A 50 mm shaft lets the head of a concrete screed roll by 5° each way, and it must not be drawn out of its housing when the head is pulled along. We need the end stop for it. With the shaft's end face as datum, the flange of a bronze bush lies 0.6 mm behind it; that flange is 68 mm in diameter and 3 mm thick. The shaft's end has an M16 thread, 31 mm deep, on its axis. The greatest pull is 2 kN, when the head snags on a bar. Slurry may splash the place. The volume is 50 a year.

The stop turns with the shaft and rubs on bronze whenever the head is pulled, so its face has to be flat and smooth. It is therefore turned from C45 bar and zinc plated.

Its 68 mm diameter matches the bush's flange and covers the whole ring outside the 50 mm shaft. At 2 kN the pressure there is about 2,000 N / 1,670 mm² = 1.2 MPa, which is low for bronze. The disc is 8 mm thick and overhangs the shaft by 9 mm all round.

It clamps flat on the shaft's end, so the 0.6 mm running gap is set by the shaft and not by how hard the screw is tightened. A 17.5 mm hole clears the M16 screw. Chamfers of 0.5 mm keep its edges from scraping the bush.

The part in FreeCAD (millimetres):

```python
"""Roll retainer."""

import FreeCAD as App
import Part
from FreeCAD import Vector

CLEAR = {3: 3.4, 6: 6.6, 8: 9, 10: 11, 12: 13.5, 16: 17.5}

outside = 68
bore = CLEAR[16]
low = 0
high = 8
edge = 0.5

part = Part.makeCylinder(outside / 2, high - low, Vector(0, 0, low))
part = part.cut(Part.makeCylinder(bore / 2, high - low, Vector(0, 0, low)))
rims = [e for e in part.Edges if isinstance(e.Curve, Part.Circle)]
part = part.makeChamfer(edge, rims)

result = part
Part.show(result)
```
